In a toy's battery bay, neighbouring AAA cells lie side by side and must be joined in pairs at their ends. Five such joints go into each toy: 2,500,000 a year.

Datum: z = 0 on top of the bay's plastic roof, x along the cells from the bay's middle, y from the first cell's axis (mm).

- Cell axes at y = 0 and 11.2, z = -6.8; the cells end at x = 22.15.
- The bay's end wall stands at x = 25.
- The closed battery door has a lip along that wall, from x = 23.3 to 24.8; its top is at z = -9.1.
- Windows through the roof: x 20.85 to 24.45, 5.4 wide, centred on each cell.
- A plastic stud 1.8 across rises from the roof at (18.7, 5.6); its head will be melted down over the piece.
- It must keep pressing on both cells as they are changed and shaken, and carry about 0.5 A.

One strip has to be both conductor and spring, so I stamp it from 0.3 mm phosphor bronze on a progressive die and plate it with nickel.

A flat tab, 16.2 mm long, lies on the roof across both cells. Its 1.9 mm hole drops over the stud. From its edge two fingers, each 5 mm wide, go down through the windows with 0.2 mm to spare on each side.

Each finger is bent by 100°, not 90°, so it leans toward its cell. Near its end it turns back by 45°. That makes a rounded nose at the height of the cell's axis and a ramp below it, and a cell pushed up from below slides past without catching.

Free, the nose stands at x = 21.4. The cell's end at 22.15 presses it back by 0.7 mm, and that keeps the pressure on. The finger still clears the end wall.

It must clear the door's lip too, since a cell presses its tip out over the lip. That sets the last straight at 1.5 mm: free, the finger reaches down to z = -8.8, 0.3 mm above the lip's top, and the ramp still starts 0.35 mm outside the cell's end. A straight of 1.8 mm would reach down to z = -9.04 and leave only 0.06 mm; stamping and moulding vary by more than that.

CAD program (build123d, mm):

```python
"""Bridge contact."""

import math
from build123d import *

def polar(centre, radius, angle):
    return (centre[0] + radius * math.cos(math.radians(angle)), centre[1] + radius * math.sin(math.radians(angle)))


CELL_PITCH = 11.2
CONTACT = 0.3
CONTACT_WIDE = 5
CONTACT_ROOT = (16.5, 21.55)  # its tab, from and to; a cell presses each finger back by 0.7
CONTACT_BENDS = ((100, 0.9, 5.7), (-45, 0.9, 1.5))  # angle, radius, the straight after it; the last ends 0.3 above the door's lip
STAKE = (1.8, 3.4, 0.45)  # stud, head, head's height
STAKE_X = 18.7
cells = 2

point, heading, faces = Vector(CONTACT_ROOT[1], 0), 0, []
for angle, radius, straight in CONTACT_BENDS:
    out = Vector(polar((0, 0), 1, heading + 90))
    centre = point - out * radius if angle > 0 else point + out * (radius + CONTACT)
    turned = [[centre + (point + out * t - centre).rotate(Axis.Z, -angle * k / 2) for k in range(3)] for t in (0, CONTACT)]
    heading -= angle
    run = Vector(*polar((0, 0), straight, heading))
    faces.append([edge for side in turned for edge in (Edge.make_three_point_arc(*side), Edge.make_line(side[2], side[2] + run))])
    point, ends = turned[0][2] + run, [side[2] + run for side in turned]
rims = [Edge.make_line(*ends), Edge.make_line((CONTACT_ROOT[1], 0), (CONTACT_ROOT[1], CONTACT))]
finger = Plane.XZ * Face(Wire([edge for edges in faces for edge in edges] + rims))
rows = [CELL_PITCH * k for k in range(cells)]
with BuildPart() as part:
    with BuildSketch():
        with Locations((CONTACT_ROOT[0], -CONTACT_WIDE / 2)):
            Rectangle(CONTACT_ROOT[1] - CONTACT_ROOT[0] - 1, rows[-1] + CONTACT_WIDE, align=Align.MIN)
        with Locations(*[(CONTACT_ROOT[1] - 0.5, y) for y in rows]):
            Rectangle(1, CONTACT_WIDE)
        with Locations((STAKE_X, rows[-1] / 2)):
            Circle(STAKE[0] / 2 + 0.05, mode=Mode.SUBTRACT)
    extrude(amount=CONTACT)
    for y in rows:
        extrude(Pos(0, y) * finger, CONTACT_WIDE / 2, both=True)

result = part.part
```
